Each of a toy quadcopter's four motors stands in a cup that is open below, and this piece closes it, keeps the motor in while a propeller is pressed on, and takes landings, including a 1 m drop of the 52 g craft. From the cup's lower rim and the motor's axis: the cup is 9 mm across outside and 7.5 mm inside; two barbs 2.4 mm wide, at right angles to the supporting arm, reach a radius of 5.15 mm with flat tops 2.7 mm up; the 7 mm motor sticks out 3.3 mm, and two 0.6 mm leads leave its end, turn and rise 5 mm from the axis into the arm, which is 4.2 mm wide. The floor can be as near as 7.3 mm below the rim, and 400,000 pieces are needed a year.

A landing must go into the cup and not into the motor. The foot therefore has a shoulder that bears on the cup's rim, while two inner ribs stop 0.1 mm short of the motor. They back it when a propeller is pushed on.

Polypropylene bends without cracking as the skirt snaps over the barbs. The skirt has a 9.4 mm bore and rises 4 mm. Two windows drop over the barbs with 0.1 mm of play. A 4.6 mm gap toward the arm lets the skirt spread and fixes its direction.

Below the rim the wall is 0.75 mm thick and the sole lies 6.35 mm down, about 1 mm clear of the floor at worst. Inside, 2.3 mm remain under the motor for the leads to turn, and a 2 mm wide duct lets them rise. The sole's edge is rounded to 1.4 mm so that it skids. Mould steel reaches the windows from below, past the body, so no slide is needed.

The part in FreeCAD (millimetres):

```python
"""Motor foot. A closed skid that snaps over a cup. It keeps the motor in, covers its brush cap and leads, and passes a landing to the cup's rim."""

import math
import FreeCAD as App
import Part
from FreeCAD import Vector

FINE_DRAFT = 0.6
WALL = 1
PLAY = 0.2
ROOT = 0.35
ARM_W = 4.2
RIM = 0.8
CUP_D = 9.1
CUP_L = 12.7
LUG_W = 2.4
LUG_TOP = 2.7
FOOT_WALL, FOOT_BORE, FOOT_LOW, FOOT_EDGE = 0.75, 7.5, -6.35, 1.4
SKIRT_BORE, SKIRT_H, LEAD_DUCT, LEAD_DUCT_R = 9.4, 4, 2, 5.6
MOTOR_L = 16


def lean(height, draft):
    return abs(height) * math.tan(math.radians(draft))


def edges_at(solid, z):
    """The edges that lie at height z."""
    return [e for e in solid.Edges if all(abs(v.Z - z) < 1e-4 for v in e.Vertexes)]


def turned(profile):
    """A solid of revolution about z from its half section, (radius, z)."""
    points = [Vector(r, 0, z) for r, z in profile]
    face = Part.Face(Part.makePolygon(points + points[:1]))
    return face.revolve(Vector(0, 0, 0), Vector(0, 0, 1), 360)


def rectangle(length, width, z):
    """A rectangular wire centred on the z axis."""
    x, y = length / 2, width / 2
    return Part.makePolygon([Vector(-x, -y, z), Vector(x, -y, z), Vector(x, y, z), Vector(-x, y, z), Vector(-x, -y, z)])


def slab(size, z0, z1, draft, edge=0.0):
    """A rectangular pad or pocket, of that size at z0 and narrowing toward z1; edge: the radius of its edges at z1."""
    length, width = size
    inset = 2 * lean(z1 - z0, draft)
    solid = Part.makeLoft([rectangle(length, width, z0), rectangle(length - inset, width - inset, z1)], True, True)
    if edge:
        solid = solid.makeFillet(edge, edges_at(solid, z1))
    return solid


def foot_room():
    """The inside of a foot: round the cup, round the motor, and the duct in which the leads turn and rise."""
    floor, bore, skirt = FOOT_LOW + FOOT_WALL, FOOT_BORE / 2, SKIRT_BORE / 2
    room = turned([(0, floor), (bore - lean(floor, FINE_DRAFT), floor), (bore, 0), (skirt, 0), (skirt + lean(SKIRT_H, FINE_DRAFT), SKIRT_H - 0.2),
                   (skirt + 0.2, SKIRT_H), (0, SKIRT_H)])
    room = room.makeFillet(FOOT_EDGE - FOOT_WALL, edges_at(room, floor))
    duct = slab((LEAD_DUCT_R, LEAD_DUCT), 0, floor, draft=FINE_DRAFT, edge=ROOT)
    room = room.fuse(duct.translated(Vector(-LEAD_DUCT_R / 2, 0, 0))).removeSplitter()
    # The skirt is open toward the arm, which clocks it
    opening = slab((CUP_D / 2, ARM_W + 2 * PLAY), 0, SKIRT_H + 1, draft=-3)
    return room.fuse(opening.translated(Vector(-CUP_D / 2 - 1, 0, 0))).removeSplitter()


body, skirt, motor_end = FOOT_BORE / 2 + FOOT_WALL, SKIRT_BORE / 2 + FOOT_WALL, CUP_L - MOTOR_L
foot = turned([(0, FOOT_LOW), (body - lean(FOOT_LOW, FINE_DRAFT), FOOT_LOW), (body, -FOOT_WALL - 0.3), (skirt, -0.3),
               (skirt + lean(SKIRT_H, FINE_DRAFT), SKIRT_H), (0, SKIRT_H)])
foot = foot.makeFillet(FOOT_EDGE, edges_at(foot, FOOT_LOW))
duct = slab((LEAD_DUCT_R + FOOT_WALL, LEAD_DUCT + 2 * FOOT_WALL), 0, FOOT_LOW, draft=FINE_DRAFT, edge=WALL)
foot = foot.fuse(duct.translated(Vector(-(LEAD_DUCT_R + FOOT_WALL) / 2, 0, 0))).removeSplitter()
foot = foot.cut(foot_room())
# Two ribs back the motor
rib = slab((RIM, 1.6), FOOT_LOW + FOOT_WALL - 0.1, motor_end - 0.1, draft=FINE_DRAFT)
for side in (-1, 1):
    foot = foot.fuse(rib.translated(Vector(0, side * (FOOT_BORE / 2 - 0.5), 0)))
# Windows for the cup's barbs
window = slab((LUG_W + 2 * PLAY, 1.9), LUG_TOP + 0.1, -2, draft=-FINE_DRAFT)
for side in (-1, 1):
    foot = foot.cut(window.translated(Vector(0, side * (body + 1.02), 0)))

result = foot.removeSplitter()
Part.show(result)
```
